A spraying drone stands on four legs, one at each corner of its tank. Measure down from the hub's underside, on the leg's upper axis. The ground is at 499 mm.

1. The top enters a round socket, 20.1 mm bore and 26 mm deep. An M4 bolt crosses it at 15 mm, square to the direction in which the leg spreads.
2. A collar of the same bore, 23 mm high, grips it at 227 mm. An M3 screw there fixes height and direction. It enters 41 degrees to one side of the spread on two legs, and to the other side on the rest.
3. The tank stands close by, so the leg stays upright down to 240 mm.
4. The foot's centre is at least 190 mm out from the upper axis. It is a rubber ball of 24 mm that plugs in, centred 13 mm beyond the leg's end.
5. A bad landing puts 343 N on one foot.
6. We need 3,200 a year and want one kind.

A leg that is upright above and spread below can be one tube with one bend. I use 20 mm aluminium 6061 tube, anodised, since both socket and collar take that size.

The upright runs for 290 mm, past the tank and the collar. Then a bend of 54 degrees on an 80 mm radius turns it outward. The outside stretches by an eighth there, about all that T6 can take, so the tube is bent over a mandrel in the softer T4 temper and aged to T6 afterwards. The foot's centre comes 215 mm out.

In the bad landing the tube bends with 343 N x 215 mm = 74 N m just below the collar. A 2 mm wall has a section modulus of 464 mm³, so the stress is 159 MPa, and about 200 at the screw holes, below the alloy's yield. A 1 mm wall, at about 270 MPa without holes, would be at its limit.

Two 3.2 mm holes at the collar's height, 41 degrees to either side, let the same leg serve all four corners. The collar covers the one that isn't used.

The model, in FreeCAD:

```python
"""Leg."""

import FreeCAD as App
import Part
from FreeCAD import Vector
from math import cos, radians, sin, tan

PLATE_T, HUB_INSIDE, DECK_Z = 2.5, 46, 550
CEILING_Z = DECK_Z - PLATE_T
FLOOR_Z = CEILING_Z - HUB_INSIDE
BELLY_Z = FLOOR_Z - PLATE_T
LEG_D = 20
LEG_WALL = 2
LEG_SPLAY = 41
LEG_BEND = 54
LEG_BEND_R = 80
KNEE_Z = 168
FOOT_D = 24
FOOT_NECK = 13
KNEE_TANGENT = LEG_BEND_R * tan(radians(LEG_BEND / 2))
LEG_UPRIGHT = BELLY_Z - KNEE_Z - KNEE_TANGENT
KNEE_TO_FOOT = (KNEE_Z - FOOT_D / 2) / cos(radians(LEG_BEND))
LEG_SLANT = KNEE_TO_FOOT - KNEE_TANGENT - FOOT_NECK
LEG_BOLT_Z = 15
RAIL_Z = 272
LEG_PIN_Z, LEG_PIN_HOLE = BELLY_Z - RAIL_Z, 3.2  # a screw in each corner clamp enters the leg here, and sets its height and splay


def polar(r, angle):
    return r * cos(radians(angle)), r * sin(radians(angle))


def on_bend(angle):
    x, z = polar(LEG_BEND_R, angle)
    return Vector(LEG_BEND_R - x, 0, -LEG_UPRIGHT - z)


def rod(path, r):
    return path.makePipeShell([Part.Wire(Part.makeCircle(r))], True, False)


def bore(d, depth, origin, way):
    return Part.makeCylinder(d / 2, depth, origin, way * -1)


bend_start, bend_end = on_bend(0), on_bend(LEG_BEND)
slant_x, slant_z = polar(LEG_SLANT, LEG_BEND - 90)
path = Part.Wire([
    Part.LineSegment(Vector(0, 0, 0), bend_start).toShape(),
    Part.Arc(bend_start, on_bend(LEG_BEND / 2), bend_end).toShape(),
    Part.LineSegment(bend_end, bend_end + Vector(slant_x, 0, slant_z)).toShape(),
])
leg = rod(path, LEG_D / 2).cut(rod(path, LEG_D / 2 - LEG_WALL))
leg = leg.cut(bore(4.2, LEG_D, Vector(0, LEG_D / 2, -LEG_BOLT_Z), Vector(0, 1, 0)))
for s in (1, -1):  # one for each hand; the clamp covers the other
    leg = leg.cut(bore(LEG_PIN_HOLE, LEG_D / 4, Vector(*polar(LEG_D / 2, s * LEG_SPLAY), -LEG_PIN_Z), Vector(*polar(1, s * LEG_SPLAY), 0)))

result = leg
Part.show(result)
```
